- Seals a plastic drain pipe in the socket under a boiler's condensate trap.
- Socket: opens downward; 27 mm across at the mouth, 26.7 mm at its floor, 20 mm deep; its rim is about 31 mm across.
- Pipe: 22 mm outside, cut square, pushed up by hand from below until it meets the socket's floor. A fitter may pull it out and put it back.
- Warm acid condensate, with no pressure beyond a few millimetres of water.
- It must stay in the socket when the pipe is pulled.
- 20,000 a year.

Only a trickle has to be held, so one soft lip is enough, and it keeps the push light. As moulded, the lip closes to 21.4 mm and the rest of the bore is 23 mm. The socket squeezes the sleeve by 0.25 mm a side, and rubber keeps its volume, so in place the bore closes to about 22.4 mm and the lip to about 20.8 mm: the 22 mm pipe slides, and the lip grips it by 0.6 mm all round. A bore moulded at 22.5 mm and a lip at 20.8 mm close to about 21.9 mm and 20.1 mm. The pipe then rubs along the whole sleeve, the lip grips it by about 0.9 mm, and the push is not light.

A funnel at the mouth leads in a pipe with a sawn end. The sleeve goes 16 mm into the socket and is 0.25 mm a side larger than it, with the same slight taper, so it stays when the pipe is drawn out. A collar, 2.5 mm thick and 31.5 mm across, stops it on the socket's rim.

EPDM resists the condensate. It is injection moulded, and the single lip strips off the core pin.

The part in CadQuery (millimetres):

```python
"""Drain bush, drawn upside down: the socket's rim is z = 0, the sleeve runs down from it and the pipe comes in from above."""

from math import radians, tan
import cadquery as cq

COLLAR = 2.5
DRAIN_PIPE_D = 22
BUSH_SEAT, BUSH_L = 13.5, 16  # its lip seal


def lean(height, angle):
    return height * tan(radians(angle))


seat = BUSH_SEAT
pipe = DRAIN_PIPE_D / 2
length = BUSH_L
play = 0.5  # as moulded; the socket's squeeze closes bore and lip by about 0.3 a side
draft = 0.5

r, bore, lip = seat + 0.25, pipe + play, pipe - 0.3  # in the socket the lip grips by 0.6

result = (
    cq.Workplane("XZ")
    .polyline([
        (bore, -length), (r - lean(length, draft), -length), (r, 0), (r + 2, 0), (r + 2, COLLAR), (r - 0.5, COLLAR),
        (bore, -1.5), (bore, -3), (lip, -6.5), (lip, -7.5), (bore, -8),
    ])
    .close()
    .revolve(360, (0, 0, 0), (0, 1, 0))
)
```
